A brazed aluminium heat exchanger is stacked from layers 15 mm high, each between two flat clad sheets, and this part seals a 410 mm long edge of a layer against air at up to 14 bar or refrigerant at up to 28 bar. The folded fins in the layer are also 15 mm high and must touch both sheets during vacuum brazing, so the part's height may differ from theirs by 0.05 mm at most; it may take up to 15 mm of the layer's width, and tanks are later welded along the stack's outside. The dryers that use these exchangers need 5,100 a year.

A solid rectangular bar is enough: 410 mm long, 15 mm high and 12 mm wide. The height has to hold within 0.05 mm, because a high bar would keep the fins off the sheets and a low one would open its own joint.

The width sets the brazed land. Pressure pushes the bar outward with up to 2.8 × 15 = 42 N per mm of length, and two lands of 12 mm carry that at 1.8 MPa. The generous land is there for leak tightness and gives the later welds solid metal to run over.

I take 3003 aluminium, which suits vacuum brazing with clad sheet. Plain extruded bar has the section, but its height commonly varies by about 0.2 mm either way, four times what the fins allow. So I order the bar drawn through a die after extrusion, to 15 ± 0.05 mm, and the only operation left is a square saw cut at each end.

The part in CadQuery (millimetres):

```python
"""Long bar."""

import cadquery as cq

MODULE_U = 410
BAR = 12
LAYER = 15

result = cq.Workplane("XY").box(MODULE_U, BAR, LAYER, centered=False)
```
